Upper half of a small aircraft's tail, 300 a year. Datum: x left, y aft, z up from the chord plane.

- Two 4 mm tubes carry it: x ±7.5, z -6.9 at y 134, falling 3° aft, ending at y 180.
- Pod ends at y 130; wing belly z -3.5, ending at y 154.
- Lower half meets it at z -13, screwed at y 146 and 184.
- Half width 26 at y 130, 14 at y 224.
- Fin hub: 8 mm, y 214, top z 4.4. Servo below: top z -3.2, ears z -8.2, screws y 200.1 and 220.1.
- Elevon pins: 1.5 mm, (±28.5, 159.2, 0.6), swept 2.4°; loose, put in from inside, and kept in by fingers on the lower half behind their heads.
- Elevon servos: ears x ±18 to y 157, leads x ±7.5.
- Static ports: 5 mm, flanks, y 191, z -9.5; 3 mm tee between.
- Switch: 8.6 x 4.4 x 4.5, right flank, y 205, z -8.

Loads: 23 N up at y 224; fin 1.2 N sideways, 46 mm up.

So many seats in one light shell call for printed PA12; the few close bores are drilled or reamed afterwards. The wall is 0.9 mm, since mass this far aft upsets the balance.

Two 1 mm bulkheads at y = 134 and 175 carry eyes, bored 4.2 mm, in which the tubes are glued. The wide spacing turns the 23 N into a couple on the tubes. The front end is stepped to lie under the belly and against the wing's rear face.

The fin's hub runs in a reamed 8.1 mm bush, 6.5 mm long, in a solid pad that spreads its side load to both flanks. In flight the servo thus carries little but torque. A hole in the bush's right side lets a key reach the hub's screw.

Bosses at the sides, bored 1.55 mm, hold the elevon pins. Slots and windows in the step clear the elevon servos' ears and leads. Ports sit flush in thickened seats, the tee on a post, and the switch in a collar with a slot for its lever.

CAD program (CadQuery, mm):

```python
"""Tail deck. Slides on to the longerons and against the wing; it carries the fin's servo and bush, the elevons' inner pivots, the static ports and the switch."""

import math
import cadquery as cq

SHEET = 1  # thickness of the horn on each elevon's inner end
BELLY = 3.5  # flat underside below the chord plane
PRINT_PLAY = 0.3
LONGERON_X = 7.5
LONGERON_Z = 0.5
LONGERON_FALL = 3
LONGERON_D = 4
EYE_D = 5.8
GLUE = 0.1  # bond line
SMALL_CORE = 1.25
NOSE_Y = -8
CHINE = -13  # widest line of the hull, and the seam of the tail
HULL_NOSE, HULL_TAIL = 5, 238
HULL = [(18, 15, -21, 3, 3.5, 2.4), (26, 20.5, -35, 3, 4, 2.8), (36, 25.5, -50, 3, 5, 3), (52, 30.5, -60, 3, 5, 3.3), (75, 33, -62, 3, 5, 3.5), (105, 32, -60, 3, 5, 3.8),
        (130, 26, -40, 4, 6, 3.4), (155, 24.5, -26.5, 3.8, 9, 3), (180, 22, -24.5, 2.4, 9, 3), (205, 17.5, -24.5, 0.8, 7, 3), (224, 14, -24.5, 0.5, 4, 2.8)]
TAIL_WALL = 0.9
POD_END = 130
POD_GAP = 0.5
DECK_Y = 154
POST_D, PILOT_D, PILOT_L = 4.8, 1.8, 5  # posts for 2.2 mm tapping screws
KEEL_SCREWS = (146, 184)
BULKHEADS, BULKHEAD_T, EYE_L = (134, 175), 1, 5  # in the deck, for the longerons
PORT_AT = (191, -9.5)
PORT_D = 5
PORT_T = 1.5
TEE_AT = (0, 190.5, -6.5)
NIPPLE_L = 4
TEE_D = 3
SWITCH_AT, SWITCH, SWITCH_LEVER, SWITCH_TRAVEL = (205, -8), (8.6, 4.4, 4.5), (2, 1.5, 2), 2  # main switch in the right flank, out of the propeller's reach; aft is off
SWEEP = 2.4
HINGE_Y, HINGE_Z = 158, 0.6
ELEVON_IN = 30
ELEVON_D = 4
END_GAP = 0.5
PIVOT_BOSS = 7.2
PIVOT_BORE = 1.55
SERVO_U, SERVO_V = 23.5, -17  # top of the case, on the output's axis
SERVO, SERVO_END = (16, 8.2, 19), 4.1  # case, and its nearer end from the axis
SERVO_LEAD = 3
SERVO_EAR, SERVO_EAR_T, SERVO_EAR_DOWN, SERVO_HOLE = 3.5, 1, 5, 2
LEAD_WINDOW = (6.6, 4)  # in the deck's step, for each servo's lead and plug
POST_Y, FIN_Z = 214, 4.4
FIN_BOSS_D, FIN_GAP = 10.4, 0.5  # on the deck
FIN_HUB_L = 7
FIN_SCREW_DOWN = 2.7
FIN_BUSH_D, FIN_PAD, KEY_HOLE = 8.1, 14, 2.8  # the boss's bore, the solid length of deck under it, and the way in for a key
FIN_SERVO_Z = -3.2
HOSE_D = 2.5
SIDES = (1, -1)
UP = (True, True, False)
SERVO_HOLES = (-SERVO_END - SERVO_HOLE, SERVO[0] - SERVO_END + SERVO_HOLE)


def mix(a, b, t):
    return a + (b - a) * t


def facing(origin, way, x_dir=(1, 0, 0)):
    """A place whose z points along way."""
    return cq.Location(cq.Plane(origin, x_dir, way))


def outboard(side):
    """Turns z outboard and x aft."""
    return facing((0, 0, 0), (side, 0, 0), (0, 1, 0))


def hinge(side, u, v=0):
    """A place on an elevon's hinge line or on its servo's axis."""
    return cq.Location((0, HINGE_Y, HINGE_Z), (0, 0, 1), side * SWEEP) * cq.Location((side * u, v, 0))


def longeron(side, y):
    """A place on a longeron's axis: its z points aft."""
    z = LONGERON_Z - (y - NOSE_Y) * math.tan(math.radians(LONGERON_FALL))
    return cq.Location((side * LONGERON_X, y, z), (1, 0, 0), -90 - LONGERON_FALL)


def flank(side, y, z):
    """A place on the tail's flank: its z points out, and its x aft."""
    (y0, half0, *_), (y1, half1, *_) = next(pair for pair in zip(HULL, HULL[1:]) if pair[1][0] >= y)
    return facing((side * mix(half0, half1, (y - y0) / (y1 - y0)), y, z), (side * (y1 - y0), half0 - half1, 0), (side * (half1 - half0), y1 - y0, 0))


FIN_SERVO = cq.Location((0, POST_Y, FIN_SERVO_Z), (0, 0, 1), -90)
PORTS = [flank(side, *PORT_AT) for side in SIDES]
SWITCH_PLACE = flank(-1, *SWITCH_AT) * cq.Location((0, 0, -TAIL_WALL - SWITCH[2]))


def oval(y, half, bottom, top, above, below, mid):
    """A section across y, widest at mid. Fullness 2 is an ellipse, 6 nearly square."""
    edges = []
    for high, power in ((top - mid, above), (bottom - mid, below)):
        turns = [k * math.pi / 400 for k in range(401)]
        fine = [cq.Vector(half * math.copysign(abs(math.cos(t)) ** (2 / power), math.cos(t)), y, mid + high * round(math.sin(t), 12) ** (2 / power)) for t in turns]
        run = [0]
        for a, b in zip(fine, fine[1:]):
            run.append(run[-1] + (b - a).Length)
        points = [fine[0]]
        for k in range(1, 16):
            s = run[-1] * k / 16
            i = max(j for j, r in enumerate(run) if r <= s)
            points.append(mix(fine[i], fine[i + 1], (s - run[i]) / (run[i + 1] - run[i])))
        points.append(fine[-1])
        ways = [cq.Vector(0, 0, math.copysign(run[-1] / 16, way * high)) for way in SIDES]
        edges.append(cq.Edge.makeSpline(points, tangents=ways, parameters=list(range(17)), scale=False))
    return cq.Wire.assembleEdges(edges)


def even(rows, count):
    """Rows at even steps, on curves that pass through the given ones and never overshoot them."""
    steps = [math.hypot(b[0] - a[0], max(abs(v - u) for u, v in zip(a[1:4], b[1:4]))) for a, b in zip(rows, rows[1:])]
    rates = [[(v - u) / h for u, v in zip(a, b)] for a, b, h in zip(rows, rows[1:], steps)]
    slopes = [rates[0], *([2 * p * q / (p + q) if p * q > 0 else 0 for p, q in zip(a, b)] for a, b in zip(rates, rates[1:])), rates[-1]]
    out = []
    for i in range(count):
        s, k = i * sum(steps) / (count - 1), 0
        while k < len(steps) - 1 and s > steps[k]:
            s, k = s - steps[k], k + 1
        t, h = s / steps[k], steps[k]
        out.append([(1 + 2 * t) * (1 - t) ** 2 * a + t * (1 - t) ** 2 * h * p + t * t * (3 - 2 * t) * b + t * t * (t - 1) * h * q for a, b, p, q in zip(rows[k], rows[k + 1], slopes[k], slopes[k + 1])])
    return out


def dome(tip, row):
    """Rows that close the hull from row to its tip."""
    y, half, bottom, top, above, below = row
    return [(mix(y, tip, math.sqrt(1 - f * f)), half * f, mix(CHINE, bottom, f), mix(CHINE, top, f), mix(2, above, f), mix(2, below, f)) for f in (0.15, 0.3, 0.5, 0.7, 0.85)]


def hull_rows():
    return dome(HULL_NOSE, HULL[0]) + HULL + dome(HULL_TAIL, HULL[-1])[::-1]


def hull(wall=0):
    """Pod and tail as one body; with wall, the room inside it."""
    rows = hull_rows()
    if wall:
        fine, rows = even(rows, 900), []
        for y, *_, above, below in fine[::6]:
            near = [(r, math.sqrt(wall**2 - (r[0] - y) ** 2)) for r in fine if abs(r[0] - y) < wall]
            if HULL_NOSE + 1.3 * wall < y < HULL_TAIL - 1.3 * wall:
                rows.append((y, min(r[1] - s for r, s in near), max(r[2] + s for r, s in near), min(r[3] - s for r, s in near), above, below))
    return cq.Solid.makeLoft([oval(*row, CHINE) for row in even(rows, 46)])


def at(*places):
    """A workplane with these places on its stack."""
    return cq.Workplane("XY").pushPoints(places)


PIVOTS = [hinge(side, ELEVON_IN - SHEET - END_GAP) * outboard(-side) for side in SIDES]  # outer ends of the bosses
FIN_BUSH = (0, POST_Y, FIN_Z - FIN_GAP)
EAR_SEATS = [FIN_SERVO * cq.Location((x, 0, -SERVO_EAR_DOWN)) for x in SERVO_HOLES]
EAR_PILOT_L = 5

outside, inside = hull(), hull(TAIL_WALL)
under_wing = cq.Workplane("XY", origin=(0, DECK_Y + GLUE - 100, -BELLY)).box(100, 100, 20, centered=(True, False, False))
seam = cq.Workplane("XY", origin=(0, 0, CHINE))
keel_screws = [(0, y) for y in KEEL_SCREWS]

room = (
    cq.Workplane(obj=inside)
    .cut(under_wing.translate((0, TAIL_WALL, -TAIL_WALL)))
    # takes the fin's side load to both flanks
    .cut(cq.Workplane("XY", origin=(0, POST_Y, FIN_Z - FIN_HUB_L)).box(100, FIN_PAD, FIN_HUB_L, centered=UP))
    .cut(at(*EAR_SEATS).box(2 * (SERVO_HOLE - PRINT_PLAY), 5, 12, centered=UP))
    .cut(seam.pushPoints(keel_screws).circle(POST_D / 2).extrude(20))
    .cut(seam.pushPoints([(0, y) for y in BULKHEADS]).rect(100, BULKHEAD_T).extrude(20))
    .cut(at(*[longeron(side, y) for side in SIDES for y in BULKHEADS]).cylinder(EYE_L, EYE_D / 2))
    .cut(at(*PORTS).cylinder(2 * (PORT_T + TAIL_WALL), PORT_D / 2 + 0.9))
    # post for the tee
    .cut(cq.Workplane("XY", origin=TEE_AT).workplane(offset=TEE_D / 4).rect(TEE_D, TEE_D + 1).extrude(20))
    # collar round the switch
    .cut(at(SWITCH_PLACE * cq.Location((0, 0, SWITCH[2] / 3))).box(SWITCH[0] + 2.2, SWITCH[1] + 2.2, SWITCH[2], centered=UP))
)

deck = (
    cq.Workplane(obj=outside)
    .intersect(cq.Workplane("XY", origin=(0, POD_END + POD_GAP, CHINE)).box(100, HULL_TAIL, 30, centered=(True, False, False)))
    .cut(under_wing)
    .cut(room)
    .union(at(*PIVOTS).cylinder(PIVOT_BOSS, ELEVON_D / 2, centered=UP))
    .cut(at(*PIVOTS).cylinder(PIVOT_BOSS + 2, PIVOT_BORE / 2, centered=UP))
    .cut(at(*[longeron(side, POD_END) for side in SIDES]).cylinder(BULKHEADS[1] + EYE_L - POD_END, LONGERON_D / 2 + GLUE, centered=UP))
    .cut(at(*[port * cq.Location((0, 0, -PORT_T)) for port in PORTS]).cylinder(2 * PORT_T, PORT_D / 2 + GLUE, centered=UP))
    .cut(at(*[port * cq.Location((0, 0, -PORT_T - NIPPLE_L)) for port in PORTS]).cylinder(PORT_T + NIPPLE_L, HOSE_D / 2, centered=UP))
    .cut(cq.Workplane("YZ", origin=TEE_AT).circle((TEE_D + GLUE) / 2).extrude(TEE_D, both=True))
    .cut(at(SWITCH_PLACE).box(SWITCH[0] + PRINT_PLAY, SWITCH[1] + PRINT_PLAY, SWITCH[2], centered=UP))
    .cut(at(SWITCH_PLACE).box(SWITCH_LEVER[0] + SWITCH_TRAVEL + 1, SWITCH_LEVER[1] + 1, 2 * SWITCH[2], centered=UP))
)
for side in SIDES:
    ear = hinge(side, SERVO_U - SERVO_EAR_DOWN - SERVO_EAR_T / 2, SERVO_V + SERVO[0] - SERVO_END) * cq.Location((0, 0, -SERVO[1] / 2))  # slot for the servo's ear
    deck = deck.cut(at(ear).box(SERVO_EAR_T + 2 * PRINT_PLAY, SERVO_EAR + PRINT_PLAY, 12, centered=(True, False, False)))
    lead = hinge(side, SERVO_U - SERVO[2] + SERVO_LEAD, SERVO_V + SERVO[0] - SERVO_END) * cq.Location((0, 0, -HINGE_Z))
    deck = deck.cut(at(lead).box(LEAD_WINDOW[0], 3, LEAD_WINDOW[1], centered=(True, False, True)))
deck = (
    deck.union(cq.Workplane("XY", origin=FIN_BUSH).circle(FIN_BOSS_D / 2).extrude(-(FIN_HUB_L - FIN_GAP)))
    .cut(cq.Workplane("XY", origin=FIN_BUSH).circle(FIN_BUSH_D / 2).extrude(-FIN_HUB_L))
    .cut(cq.Workplane("YZ", origin=(0, POST_Y, FIN_Z - FIN_SCREW_DOWN)).circle(KEY_HOLE / 2).extrude(-FIN_BOSS_D / 2))
    .cut(at(*EAR_SEATS).cylinder(EAR_PILOT_L, SMALL_CORE / 2, centered=UP))
    .cut(seam.pushPoints(keel_screws).circle(PILOT_D / 2).extrude(PILOT_L + 1.2))
)

result = deck
```
